This is the cross beam of a small gantry. It guides a carriage and houses its belt drive. Sizes in mm from the middle of its underside; y across, z up.

- Holds two hardened 8 mm shafts at y ±15.5, z 40, along its whole length.
- Rollers 24 × 11, centred at y ±29.5, z 40, grip them from outside.
- A 15 wide belt runs at z 40.5 to 44.3, in clamps 18 wide from z 35.8 up, and returns at z 11.7 to 15.5.
- End housings: two M5 screws per end at y ±7.5, z 29.
- Brackets clamp the underside with M5 screws at y ±16, at -165, -95, 125 and 160 along the beam. A 5 mm dowel stands 4 high at -130.
- Sensors and stops clamp anywhere along both sides at z 14.5.
- The carriage covers -115 to 145.
- Load: 93 N and 10 N m of twist. Dry indoor air. 100 a year.

The section is constant and full of undercuts, so it is extruded in 6063-T6, sawn to 350 mm and anodised. That length covers all the bracket screws.

Each shaft seat wraps well past half of the shaft, so the shaft cannot leave sideways. The seats are extruded 0.4 mm open and their lips rolled shut after the shafts are in. Outside the seats the lips stay within y 17, which leaves 0.5 mm to the roller rims at 17.5. The upper belt run lies in a trough 19.2 mm wide, whose walls back the shafts against the rollers. The lower run has a closed chamber, 28 mm wide at belt height.

T-slots with 5.2 mm openings, two below and one in each side, take M5 slot nuts at any position. The end screws go into two extruded ports, tapped 14 mm deep. A single 5.2 mm hole at -130 takes the dowel and fixes the beam lengthwise; the slots alone would let it slide.

CAD program (CadQuery, mm):

```python
"""Y profile."""

import math
import cadquery as cq

CORE = {3: 2.5, 4: 3.3, 5: 4.2}
LEAD_IN = 0.5
DOWEL_D = 5
Y_LENGTH = 350
WIDTH = 45
SIDE = WIDTH / 2
SHOULDER_Z, NECK_Z, NECK_Y = 26, 30, 18
TROUGH_Y, TROUGH_Z = 9.6, 35  # the trough's walls back the guide shafts against the rollers
WALL = 2.2
SLOT_OPEN, SLOT_LIP, SLOT_WIDE, SLOT_DEEP = 5.2, 1.8, 8.4, 6.3  # for slot 5 nuts M5
SIDE_SLOT_Z = 14.5
FOOT_SLOT_Y = 16
PORT_Y, PORT_Z, PORT_THREAD = 7.5, 29, 14  # M5 screw ports
ROD_D, ROD_Y, ROD_Z = 8, 15.5, 40
LOWER_LIP = [(NECK_Y, 33, 0.5), (17, 34, 0.5), (17, 37)]
UPPER_LIP = [(16.3, 43), (16.5, 44.8, 0.4), (14.6, 45.3, 3), (11.4, 44.6, 4)]
CAR_W = 90
BEAM_DOWEL_X, BEAM_DOWEL_HOLE = (CAR_W - Y_LENGTH) / 2, DOWEL_D + 0.2  # a dowel in the near bracket places the beam along its length


def both_sides(half):
    return half + [(-u, *rest) for u, *rest in reversed(half)]


T_SLOT = both_sides([(-SLOT_OPEN / 2, 0, 0.4), (-SLOT_OPEN / 2, SLOT_LIP), (-SLOT_WIDE / 2, SLOT_LIP), (-SLOT_WIDE / 2, SLOT_DEEP, 0.4)])
PROFILE_SIDE = [
    *[(FOOT_SLOT_Y + across, deep, *r) for across, deep, *r in T_SLOT], (SIDE, 0, 1),
    *[(SIDE - deep, SIDE_SLOT_Z + across, *r) for across, deep, *r in T_SLOT],
    (SIDE, SHOULDER_Z, 0.8), (SIDE - 1.5, SHOULDER_Z, 0.5), (NECK_Y, NECK_Z, 1)]
TROUGH_WALL = [(TROUGH_Y, 41.6, 4), (TROUGH_Y, TROUGH_Z, 1)]
BELT_CHAMBER = both_sides([
    (9.6, WALL, 1), (9.6, 8.5, 1), (14, 8.5, 1), (14, 18, 1), (12, 20, 1), (12, 24.4, 1), (2.9, 24.4, 4.5), (2.9, TROUGH_Z - WALL, 1)])
SIDE_CHAMBER = [(14.2, 21, 1), (20.3, 21, 1), (20.3, 23.6, 1), (16.4, 28.4, 1), (14.2, 28.4, 1)]


def outline(corners):
    """A wire through the corners, rounded where they have a radius."""
    wire = cq.Wire.makePolygon([cq.Vector(u, v, 0) for u, v, *_ in corners], close=True)
    for u, v, *r in corners:
        if r:
            corner = min(wire.Vertices(), key=lambda p: math.dist(p.toTuple(), (u, v, 0)))
            wire = wire.fillet2D(r[0], [corner])
    return wire


def profile_section(play=0):
    """play: how far the seats of the guide shafts stand open."""
    shift = play / 2 * math.sin(math.radians(45))
    section = cq.Sketch().face(
        outline(both_sides([*PROFILE_SIDE, *LOWER_LIP, *[(y, z + play, *r) for y, z, *r in UPPER_LIP], *TROUGH_WALL])))
    for chamber in (BELT_CHAMBER, SIDE_CHAMBER, [(-u, *rest) for u, *rest in SIDE_CHAMBER]):
        section = section.face(outline(chamber), mode="s")
    reach = 3 * math.sin(math.radians(45))
    for s in (-1, 1):
        section = (
            section
            .push([(s * (ROD_Y + shift), ROD_Z + shift)]).circle((ROD_D + play) / 2, mode="s").reset()
            .push([(s * PORT_Y, PORT_Z)]).circle(CORE[5] / 2, mode="s").reset()
            .push([(s * (PORT_Y - reach), PORT_Z - reach)]).rect(6, 2, angle=s * 45, mode="s").reset()
        )
    return section


length = Y_LENGTH
dowels = [BEAM_DOWEL_X]
play = 0

part = cq.Workplane("YZ", origin=(-length / 2, 0, 0)).placeSketch(profile_section(play)).extrude(length)

for e in (-1, 1):
    part = (
        part.copyWorkplane(cq.Workplane("YZ", origin=(e * length / 2, 0, 0)))
        .pushPoints([(-PORT_Y, PORT_Z), (PORT_Y, PORT_Z)])
        .circle(5 / 2)
        .cutBlind(-e * PORT_THREAD)
    )

underside = cq.Plane(origin=(0, 0, 0), xDir=(1, 0, 0), normal=(0, 0, -1))
part = (
    part.copyWorkplane(cq.Workplane(underside))
    .pushPoints([(x, 0) for x in dowels])
    .cskHole(BEAM_DOWEL_HOLE, BEAM_DOWEL_HOLE + 2 * LEAD_IN, 90, depth=2 * WALL)
)

result = part
```
